This seal keeps lithium grease in a bearing and dust and water out, yet must let old grease escape when new is pumped in. It is formed on a steel ring, 44.5 mm inside, 54 mm outside and 0.46 mm thick, whose inner face is the datum and lies on a shoulder of the outer ring. From there outward the outer ring has a groove 55.8 mm across and 1.5 mm wide, then a 54.8 mm mouth; the seal must go in by hand pressure or a simple press. The inner ring's ground land, 40.2 mm across, turns inside at up to 1,500 rpm. A shield's collar, 40.9 mm outside, ends 1.6 mm outward of the datum, and the cage stays 1.1 mm inward of it at 41.6 mm diameter. We need 40,000 a year, for -10 to +60 °C surroundings.

Nitrile rubber stands the grease and the temperature. It is compression moulded straight onto the steel ring, which a small rebate centres in the mould.

The outer bead is 56.4 mm across when free. It snaps past the 54.8 mm mouth and stays squeezed by 0.3 mm per side in the groove, whose 1.5 mm width it spans at its root. That holds the steel ring on its shoulder without another part.

The lip's free diameter is 39.8 mm, so it presses on the land with 0.2 mm of stretch per side. It hinges at a knee 0.9 mm thick and tapers to a 0.25 mm tip, which keeps the pressure light.

The knee starts 0.6 mm inward of the datum and the tip ends 0.65 mm outward, between cage and collar. Because the lip leans outward, grease pressure from inside lifts it, while pressure from outside pushes it onto the land.

The model, in CadQuery:

```python
"""Seal. Its bead snaps into the outer ring's groove and clamps the carrier on the shoulder; its tapered lip leans outward, so that old grease can lift it."""

import cadquery as cq

INNER_D = 40.2
SEAL_GROOVE_W = 1.5
SEAL_GROOVE_D = 55.8
CARRIER_T, CARRIER_ID, CARRIER_OD = 0.46, 44.5, 54
BEAD_SQUEEZE, BEAD_Z, BEAD_W = 0.3, 0.9, 0.25  # heights on the seal count from the carrier's inner face
LIP_SQUEEZE, LIP_Z, LIP_TIP = 0.2, 0.65, 0.25  # bent onto its land, the lip keeps 0.5 from slinger and cage
KNEE_D, KNEE_Z, KNEE_T, KNEE_W = 41.6, -0.6, 0.9, 0.3  # where the lip hinges


def make_seal_carrier():
    return cq.Workplane("XY").circle(CARRIER_OD / 2).circle(CARRIER_ID / 2).extrude(CARRIER_T)


bead, lip, knee = SEAL_GROOVE_D / 2 + BEAD_SQUEEZE, INNER_D / 2 - LIP_SQUEEZE, KNEE_D / 2
root, heel = CARRIER_ID / 2, CARRIER_ID / 2 - 0.5
seal = (
    cq.Workplane("XZ")
    .polyline([
        (root, 0), (CARRIER_OD / 2 + 0.3, 0), (bead, BEAD_Z), (bead, BEAD_Z + BEAD_W), (bead - 0.7, SEAL_GROOVE_W), (heel, SEAL_GROOVE_W),
        (knee + KNEE_W, KNEE_Z + KNEE_T), (knee, KNEE_Z + KNEE_T), (lip + LIP_TIP, LIP_Z), (lip, LIP_Z), (lip, LIP_Z - LIP_TIP), (knee, KNEE_Z), (knee + KNEE_W, KNEE_Z),
        (heel, CARRIER_T / 2), (root, CARRIER_T / 2),  # the mould centres the carrier in this rebate
    ])
    .close()
    .revolve(360, (0, 0, 0), (0, 1, 0))
    .cut(make_seal_carrier())
)

result = seal
```
